- Robot elbow: joins the J3 bend drive to the forearm's J4 roll drive. 1,000 a year.
- Datum: J3 axis is Y, its motor face Y 0; X forward, Z up.
- J3 reducer: Y −108, pilot 113, sixteen M5 on 123; gears reach 22 mm inward, 107 across.
- J3 motor: pilot 95, four M8 on 115.
- Roll axis: along X at Z 100. Seal 30x42x7 at X 64–71.
- Layshaft: Y 67.5, Z 100; bearing 10x22x6 at X 65–71, slides in.
- Gears: X 73–100, radii 61 (roll) and 49 (layshaft).
- J4 motor: X 36, Y 121.5, Z 100, pilot 50, four M5 on 70.
- Front housing: X 102, closes the gears.
- Stop pin: 16 mm, X 73, Z 28, facing −Y.
- Air plate, 2 kg: M6 at Z 72, Y −73, X −62 and −5. Cable stays on top and back.
- 612 N·m peak; weight loads the shoulder.

Two drives cross here, each with its own grease room, and the weight hangs on the shoulder. That calls for a hollow light-alloy casting: A356, sand-cast round cores, heat-treated to T6 and milled from five sides.

The J3 reducer bolts to a 22 mm thick cheek. At peak each M5 screw takes 612/0.0615/16 = 620 N, which friction under the flange can carry. Behind it a room 110 mm across and 24 mm deep clears the reducer's gears.

The cored room stops 25 mm behind the motor face, so 5 mm of metal stays under the M8 holes and no grease leaks along the threads.

The roll gears lie in a case shaped as three joined circles, which follows the gears closely. Its floor is 11 mm thick and holds the seal and the layshaft's bearing.

A flat deck at Z 72 takes the air plate and one cable stay, and a gusset ties it to the gear case.

CAD program (CadQuery, mm):

```python
"""Elbow housing."""

import math
import cadquery as cq

ELBOW_RISE = 100
STOCK = 3  # machining stock on castings
DRAFT = 2
LEAD = 0.5  # lead-in chamfer of seats and shaft ends
END_PLAY = 0.2  # of a gear shaft between its two seats
PITCH = {5: 0.8, 6: 1, 8: 1.25, 10: 1.5}
B6900_OUTSIDE, B6900_WIDTH = 22, 6
TAIL_SEAL_OUTSIDE, TAIL_SEAL_WIDTH = 42, 7
J3_MOTOR_PILOT, J3_MOTOR_CIRCLE = 95, 115
J4_MOTOR_PILOT, J4_MOTOR_CIRCLE = 50, 70
J4_PINION, J4_WHEEL = (1, 12), (1, 96)  # module and teeth
J4_SHAFT, J4_GEAR = (1.25, 12), (1.25, 96)
J3_REDUCER_PILOT, J3_REDUCER_FLANGE = 113, 40
J3_CASE_CIRCLE, J3_CASE_SCREWS = 123, 16
STOP_PIN_D = 16
STOP_PIN_SUNK = 31
STOP_PIN_NIP = 0.02  # nothing but its hole holds an m6 stop pin, so the hole is reamed this much under size
NOTCH_W = 3  # a notch on each side of every joint: at zero a gauge blade enters both
WAYS = {"+X": (1, 0, 0), "-X": (-1, 0, 0), "+Y": (0, 1, 0), "-Y": (0, -1, 0), "+Z": (0, 0, 1), "-Z": (0, 0, -1)}


def plane(way, point=(0, 0, 0)):
    """The plane through a point that looks along a way."""
    return cq.Plane(origin=point, xDir=(0, 1, 0) if "X" in way else (1, 0, 0), normal=WAYS[way])


def at(way, point=(0, 0, 0)):
    return cq.Location(plane(way, point))


def polar(radius, angle):
    return radius * math.cos(math.radians(angle)), radius * math.sin(math.radians(angle))


def evenly(count):
    return [(k + 0.5) * 360 / count for k in range(count)]


def spots(way, centre, points):
    return [plane(way, centre).toWorldCoords(p).toTuple() for p in points]


def circle_of(way, centre, diameter, angles):
    return spots(way, centre, [polar(diameter / 2, a) for a in angles])


def centres(a, b):
    return a[0] * (a[1] + b[1]) / 2


def rounded(width, height, corner):
    return cq.Sketch().rect(width, height).vertices().fillet(corner)


def facing(way, centre, width, height, above=STOCK + 1, corner=10):
    room = cq.Workplane().placeSketch(rounded(width, height, corner)).extrude(above)
    return room.val().moved(at(way, centre))


def zero_notch(way, centre, length, depth=2):
    return cq.Workplane().slot2D(length, NOTCH_W).extrude(-depth).val().moved(at(way, centre))


def bore(way, where, d, depth, above=0, lead=0, pilot=None):
    """Round holes with a lead-in chamfer, and below them the pilot hole of a diameter and full depth."""
    r = d / 2
    profile = [(0, above)]
    if lead:
        if above:
            profile.append((r + lead, above))
        profile += [(r + lead, 0), (r, -lead)]
    else:
        profile.append((r, above))
    profile.append((r, -depth))
    if pilot:
        pilot_r, full = pilot[0] / 2, pilot[1]
        profile += [(pilot_r, -depth), (pilot_r, -full), (0, -full - pilot_r * math.tan(math.radians(20)))]
    else:
        profile.append((0, -depth))
    room = cq.Workplane("XZ").polyline(profile).close().revolve(360, (0, 0, 0), (0, 1, 0)).val()
    return cq.Compound.makeCompound([room.moved(at(way, spot)) for spot in where])


def seat(way, where, d, depth, above=0):
    return bore(way, where, d, depth, above, lead=LEAD)


def recess(way, where, d, depth, above=0):
    return bore(way, where, d, depth, above)


def tapped(way, where, size, depth, through=False):
    pilot = (round((size - PITCH[size]) * 20) / 20, depth + 3 * PITCH[size])
    return bore(way, where, size, depth, pilot=None if through else pilot)


def reamed(way, where, d, depth):
    return bore(way, where, d, depth, lead=LEAD, pilot=(round(d - 0.2, 1), depth + 1.5))


def boss(way, point, diameter, height):
    """A drafted round boss whose face lies at the point."""
    foot = diameter / 2 + height * math.tan(math.radians(DRAFT))
    return cq.Solid.makeCone(foot, diameter / 2, height, cq.Vector(0, 0, -height)).moved(at(way, point))


def pad(way, point, width, height, corner, depth, edge=0, taper=DRAFT):
    """A drafted pad with round corners whose face lies at the point."""
    grow = depth * math.tan(math.radians(taper))
    part = (
        cq.Workplane("XY", origin=(0, 0, -depth))
        .placeSketch(rounded(width + 2 * grow, height + 2 * grow, corner + grow))
        .extrude(depth, taper=taper)
    )
    if edge:
        part = part.faces(">Z").edges().fillet(edge)
    return part.val().moved(at(way, point))


J3_FACE = -148
J3_STOP_R, J3_STOP_ANGLE = 78, 21
J3_SEAT = J3_FACE + J3_REDUCER_FLANGE
DECK_Z, ELBOW_R, ELBOW_BACK, CHEEK_T = 70, 70, -82, 22
CHEEK = [(40, -57), (120, -12), (148, -4), (160, 18), (160, DECK_Z)]
CASE_BACK, CASE_FLOOR, CASE_FACE = 60, 71, 102
J4_SHAFT_Y = centres(J4_SHAFT, J4_GEAR)
J4_MOTOR_Y = J4_SHAFT_Y + centres(J4_PINION, J4_WHEEL)
J4_MOTOR_AT = (36, J4_MOTOR_Y, ELBOW_RISE)
CASE_LOBES = [(0, 77), (J4_SHAFT_Y, 65), (J4_MOTOR_Y, 40)]
CASE_ROOMS = [(0, 64), (J4_SHAFT_Y, 52), (J4_MOTOR_Y, 18)]
CASE_HOLES = [*(polar(70.5, a) for a in (90, 150, 210, 270)), (80, 57), (80, -57), (J4_MOTOR_Y + 30, 0)]
CASE_DOWELS = [polar(70.5, 180), (111, 42)]  # a diamond pin, and a round dowel beside the layshaft
PLATE_HOLES = [(x, -73, DECK_Z + 2) for x in (-62, -5)]
DECK_STAY_HOLES = [(x, -30, DECK_Z + 2) for x in (-73, -55)]
STRAP_HOLES = [(ELBOW_BACK - 2, y, 25) for y in (-30, -12)]
ELBOW_DRAFT = 1.2
ELBOW_ROOM, ELBOW_ROOM_END = ((-63, 52), (-50, 48), 36), -25  # along X and Z, its corner, and its end toward the motor; 5 mm of metal stay under every blind hole
CHEEK_HOLES = [(133, J3_SEAT, z) for z in (10, 26)]
J3_OUTLET = (-59, -4, 0)
ELBOW_CUTS = {
    "cheek": facing("-Y", (39, J3_SEAT, 0), 264, 164),
    "J3 pilot": seat("-Y", [(0, J3_SEAT, 0)], J3_REDUCER_PILOT, 15),
    "J3 gear room": recess("-Y", [(0, J3_SEAT, 0)], 110, CHEEK_T + 2),
    "J3 case threads": tapped("-Y", circle_of("-Y", (0, J3_SEAT, 0), J3_CASE_CIRCLE, evenly(J3_CASE_SCREWS)), 5, 13),
    "stop hole": reamed("-Y", circle_of("-Y", (0, J3_SEAT, 0), 2 * J3_STOP_R, [J3_STOP_ANGLE]), STOP_PIN_D - STOP_PIN_NIP, STOP_PIN_SUNK),
    "zero notch": zero_notch("-Y", (ELBOW_BACK + 5, J3_SEAT, 0), 16),
    "equipment threads": tapped("-Y", CHEEK_HOLES, 8, 12),
    "J3 motor face": facing("+Y", (0, 0, 0), 102, 102),
    "J3 motor pilot": seat("+Y", [(0, 0, 0)], J3_MOTOR_PILOT, 7),
    "J3 motor threads": tapped("+Y", circle_of("+Y", (0, 0, 0), J3_MOTOR_CIRCLE, evenly(4)), 8, 15),
    "grease spot face": recess("+Y", [J3_OUTLET], 16, 0, 3),
    "grease thread": tapped("+Y", [J3_OUTLET], 10, J3_OUTLET[1] - ELBOW_ROOM_END + 2, through=True),
    "gear case face": facing("+X", (CASE_FACE, 44, ELBOW_RISE), 250, 164),
    "tail seal seat": seat("+X", [(CASE_FLOOR, 0, ELBOW_RISE)], TAIL_SEAL_OUTSIDE, TAIL_SEAL_WIDTH, 2),
    "tail hole": recess("+X", [(CASE_FLOOR, 0, ELBOW_RISE)], 34, CASE_FLOOR - CASE_BACK + 1),
    "shaft bearing seat": seat("+X", [(CASE_FLOOR, J4_SHAFT_Y, ELBOW_RISE)], B6900_OUTSIDE, B6900_WIDTH + END_PLAY, 2),
    "shaft bearing relief": recess("+X", [(CASE_FLOOR, J4_SHAFT_Y, ELBOW_RISE)], 17, B6900_WIDTH + 1),
    "gear case threads": tapped("+X", spots("+X", (CASE_FACE, 0, ELBOW_RISE), CASE_HOLES), 6, 16),
    "drift holes": recess("+X", spots("+X", (CASE_FACE, 0, ELBOW_RISE), CASE_DOWELS), 5.8, CASE_FACE - CASE_BACK),
    "gear case dowels": reamed("+X", spots("+X", (CASE_FACE, 0, ELBOW_RISE), CASE_DOWELS), 6, 10),
    "J4 motor face": recess("-X", [J4_MOTOR_AT], 84, 0, STOCK + 1),
    "J4 motor pilot": seat("-X", [J4_MOTOR_AT], J4_MOTOR_PILOT, 7),
    "J4 pinion way": recess("-X", [J4_MOTOR_AT], 28, CASE_FLOOR - J4_MOTOR_AT[0] + 2),
    "J4 motor threads": tapped("-X", circle_of("-X", J4_MOTOR_AT, J4_MOTOR_CIRCLE, evenly(4)), 5, 12),
    "strap face": facing("-X", (ELBOW_BACK - 2, -55, 25), 124, 50, above=7),
    "strap threads": tapped("-X", STRAP_HOLES, 5, 12),
    "deck": facing("+Z", (-38, -60, DECK_Z + 2), 108, 116, above=7),
    "valve plate threads": tapped("+Z", PLATE_HOLES, 6, 14),
    "stay threads": tapped("+Z", DECK_STAY_HOLES, 5, 12),
}


def lobed(x, lobes):
    """The outline round a row of three circles (place, radius), with straight tangents between them."""
    a, b, c = lobes
    s, t = (math.degrees(math.acos((p[1] - q[1]) / (q[0] - p[0]))) for p, q in ((a, b), (b, c)))

    def rim(lobe, angle):
        u, v = polar(lobe[1], angle)
        return lobe[0] + u, v

    return (
        cq.Workplane(plane("+X", (x, 0, ELBOW_RISE)))
        .moveTo(*rim(a, -s))
        .lineTo(*rim(b, -s))
        .threePointArc(rim(b, -(s + t) / 2), rim(b, -t))
        .lineTo(*rim(c, -t))
        .threePointArc(rim(c, 0), rim(c, t))
        .lineTo(*rim(b, t))
        .threePointArc(rim(b, (s + t) / 2), rim(b, s))
        .lineTo(*rim(a, s))
        .threePointArc(rim(a, 180), rim(a, -s))
        .close()
    )


def elbow_outline(front):
    outline = (
        cq.Workplane()
        .polyline([*front, (ELBOW_BACK, DECK_Z), (ELBOW_BACK, 5)])
        .threePointArc(polar(ELBOW_R + 2, 250), front[0])
        .wire()
        .val()
    )
    return outline.fillet2D(12, [v for v in outline.Vertices() if v.Y > 10 or v.X > 60])


def drafted(outline, depth, taper):
    """The solid of an outline that narrows from the raw face of the cheek toward the motor."""
    end = outline.offset2D(-depth * math.tan(math.radians(taper)), "intersection")[0]
    solid = cq.Solid.makeLoft([outline, end.moved(cq.Location(cq.Vector(0, 0, -depth)))])
    return solid.moved(cq.Location(cq.Plane.named("XZ", (0, J3_SEAT - STOCK, 0))))


def elbow_core():
    """The grease room between the J3 reducer and its motor, with a print at each end"""
    (x0, x1), (z0, z1), corner = ELBOW_ROOM
    mouth = J3_SEAT + CHEEK_T
    room = pad("+Y", ((x0 + x1) / 2, ELBOW_ROOM_END, (z0 + z1) / 2), x1 - x0, z1 - z0 - 2, corner, ELBOW_ROOM_END - mouth, edge=3, taper=1)
    return (
        cq.Workplane(obj=room)
        .union(boss("-Y", (0, J3_SEAT - STOCK - 25, 0), 100, CHEEK_T + STOCK + 25))
        .union(boss("+Y", (0, STOCK + 22, 0), 85, 2 * STOCK + 22 - ELBOW_ROOM_END))
    )


def elbow_housing_skin():
    body = drafted(elbow_outline([CHEEK[0], (72, -39), (72, DECK_Z)]), STOCK - J3_SEAT - 2, ELBOW_DRAFT)
    cheek = drafted(elbow_outline(CHEEK).offset2D(0.5)[0], CHEEK_T + STOCK, 1)
    gear_case = lobed(CASE_BACK, CASE_LOBES).extrude(CASE_FACE + STOCK - CASE_BACK).faces("<X").edges().fillet(6)
    # gusset from the deck up the gear case
    gusset = (
        cq.Workplane("XZ", origin=(0, -58, 0))
        .polyline([(CASE_BACK + 1, 128), (CASE_BACK + 8, 128), (CASE_BACK + 8, DECK_Z - 4), (20, DECK_Z - 4), (20, DECK_Z)])
        .radiusArc((CASE_BACK + 1, 128), -65)
        .close()
        .extrude(11)
    )
    gear_room = lobed(CASE_FLOOR, CASE_ROOMS).extrude(CASE_FACE + STOCK - CASE_FLOOR).faces("<X").edges().fillet(3)
    return (
        cq.Workplane(obj=body)
        .faces(">Y")
        .edges()
        .fillet(6)
        .union(cheek)
        .union(gear_case)
        .union(pad("+Y", (CASE_BACK + 17, -40, 37), 42, 62, 4, -40 - J3_SEAT - CHEEK_T + 1, taper=ELBOW_DRAFT))
        .union(gusset)
        .union(pad("+Y", (0, STOCK, 0), 100, 100, 11, 8))
        .union(pad("-X", (J4_MOTOR_AT[0] - STOCK, J4_MOTOR_Y, ELBOW_RISE), 62, 62, 8, 36))
        .union(pad("+Y", (-36, -12, DECK_Z + 2 + STOCK - 11), 88, 22, 3, -12 - J3_SEAT + STOCK, taper=1))
        .union(pad("+Y", (ELBOW_BACK - 2 - STOCK + 9, -5, 25), 18, 26, 3, -5 - J3_SEAT + STOCK, taper=1))
        .cut(gear_room)
    )


part = elbow_housing_skin().cut(elbow_core())
for room in ELBOW_CUTS.values():
    part = part.cut(room)

result = part
```
